Job: throttle the air that cushions a piston, set by hand with a hexagon key. It sits in a stepped hole in the cylinder's cap. Depths are from the cap's top face:

- M10 x 1 thread, 2 to 15.5
- 8 H8 bore, 17 to 25, sealed by a 5.5 x 1.5 O-ring
- a 2.5 mm air passage entering the side, 22.75 to 25.25
- a flat floor at 26 with a 3 mm hole, which the needle must be able to shut

A retainer above ends at 7.5 and stops the needle on opening. The key comes down through the retainer's 6 mm hexagon. Two turns should go from shut to as much opening as the passage gives. Supply pressure is 10 bar at most; the trapped air peaks above that, since it has to stop a piston that the supply still drives. Users will overtighten the needle. Workshop air, sometimes damp. 400 a year.

Stainless 303 turns well and stands damp air. Cone, groove and thread are turned in one chucking, so they run true. A 4 mm socket, 3 deep, is broached in the head; its key passes the 6 mm hexagon.

The needle is 18.7 long: a threaded head of 4.5, a 7.9 body with the O-ring, a 5.5 stem and the cone. The O-ring's groove is centred 11.2 below the top. Over the 2 mm of travel its lower edge never goes deeper than 21.7, so it stays above the air passage.

The cone has a half angle of 20 degrees. Lifted 2 mm, it opens 5.1 mm², against 4.9 for the 2.5 mm passage.

Overtightening would drive a bare cone into the aluminium edge. Here the stem's flat end lands on the floor 0.2 mm after the cone has shut, and takes the key's force.

CAD program (FreeCAD, mm):

```python
"""Cushion needle. z = 0 is the top of its threaded head."""

import math
import FreeCAD as App
import Part
from FreeCAD import Vector

LEAD = 0.5  # lead-in at bores and pilots
BREAK = 0.3  # broken edges, and the mouths of tapped holes
DRILL_POINT = 140
NEEDLE_THREAD_D = 10  # one fine thread takes the needle and, above it, its retainer
NEEDLE_BORE_D = 8  # reamed for the O-ring
NEEDLE_SEAT_DEPTH = 26
NEEDLE_SEAT_D = 3
RETAINER_LENGTH = 7.5
THREAD_CHAMFER = 0.7
NEEDLE_TRAVEL = 2  # from the seat to the retainer, where the cone opens as much as the bleed passage
NEEDLE_LIFT = 1.5  # off its seat, as drawn
NEEDLE_TOP = RETAINER_LENGTH + NEEDLE_TRAVEL - NEEDLE_LIFT  # below the cap's face
NEEDLE_HEAD = 4.5
NEEDLE_SOCKET_AF = 4
NEEDLE_SOCKET = 3
NEEDLE_PILOT = 4
NEEDLE_BODY_D = NEEDLE_BORE_D - 0.1
NEEDLE_BODY_END = 13.2
NEEDLE_RING_AT = 11.2  # it stays in the reamed bore, above the bleed passage, over the whole travel
NEEDLE_GROOVE_D = 5.6
NEEDLE_GROOVE_W = 2
NEEDLE_STEM_D = 5.5
NEEDLE_CRUSH = 0.2  # the stem lands this much after the cone has shut, and takes the key's force
NEEDLE_TIP_D = 1.4
NEEDLE_CONE = 20  # half angle
NEEDLE_SLOPE = 2 * math.tan(math.radians(NEEDLE_CONE))
NEEDLE_STEM_END = NEEDLE_SEAT_DEPTH - NEEDLE_LIFT - NEEDLE_TOP - NEEDLE_CRUSH
NEEDLE_CONE_D = NEEDLE_SEAT_D + NEEDLE_CRUSH * NEEDLE_SLOPE
NEEDLE_LENGTH = NEEDLE_STEM_END + (NEEDLE_CONE_D - NEEDLE_TIP_D) / NEEDLE_SLOPE

Z = Vector(0, 0, 1)


def half_section(*points):
    """Face of a turned shape through (diameter, z) points, to be revolved about Z."""
    corners = [Vector(d / 2, 0, z) for d, z in points]
    return Part.Face(Part.makePolygon(corners + corners[:1]))


def band(inner, outer, middle, width):
    """Face of a plain ring or groove."""
    return half_section((inner, middle - width / 2), (outer, middle - width / 2), (outer, middle + width / 2), (inner, middle + width / 2))


def stepped_hole(*steps, lead=LEAD, pointed=True):
    """Cutter for a hole that goes down from z = 0 in (diameter, depth) steps, with a chamfered mouth and a drill's point."""
    points, top = [(0, 0)] + [(steps[0][0] + 2 * lead, 0)] * bool(lead), lead
    for d, depth in steps:
        points += [(d, -top), (d, -depth)]
        top = depth
    points.append((0, -top - pointed * steps[-1][0] / 2 / math.tan(math.radians(DRILL_POINT / 2))))
    return half_section(*points).revolve(Vector(0, 0, 0), Z, 360)


def hexagon(across_flats, z):
    radius = across_flats / 2 / math.cos(math.radians(30))
    corners = [Vector(radius * math.cos(math.radians(60 * i)), radius * math.sin(math.radians(60 * i)), z) for i in range(6)]
    return Part.Face(Part.makePolygon(corners + corners[:1]))


ends = NEEDLE_THREAD_D - 2 * THREAD_CHAMFER
needle = half_section((0, 0), (ends, 0), (NEEDLE_THREAD_D, -THREAD_CHAMFER), (NEEDLE_THREAD_D, THREAD_CHAMFER - NEEDLE_HEAD), (ends, -NEEDLE_HEAD), (NEEDLE_BODY_D, -NEEDLE_HEAD),
                      (NEEDLE_BODY_D, BREAK - NEEDLE_BODY_END), (NEEDLE_BODY_D - 2 * BREAK, -NEEDLE_BODY_END), (NEEDLE_STEM_D, -NEEDLE_BODY_END), (NEEDLE_STEM_D, -NEEDLE_STEM_END),
                      (NEEDLE_CONE_D, -NEEDLE_STEM_END), (NEEDLE_TIP_D, -NEEDLE_LENGTH), (0, -NEEDLE_LENGTH)).revolve(Vector(0, 0, 0), Z, 360)
needle = needle.cut(band(NEEDLE_GROOVE_D, NEEDLE_BORE_D, -NEEDLE_RING_AT, NEEDLE_GROOVE_W).revolve(Vector(0, 0, 0), Z, 360))
needle = needle.cut(stepped_hole((NEEDLE_SOCKET_AF, NEEDLE_PILOT), lead=BREAK))
needle = needle.cut(hexagon(NEEDLE_SOCKET_AF, 0).extrude(Vector(0, 0, -NEEDLE_SOCKET)))

result = needle.removeSplitter()
Part.show(result)
```
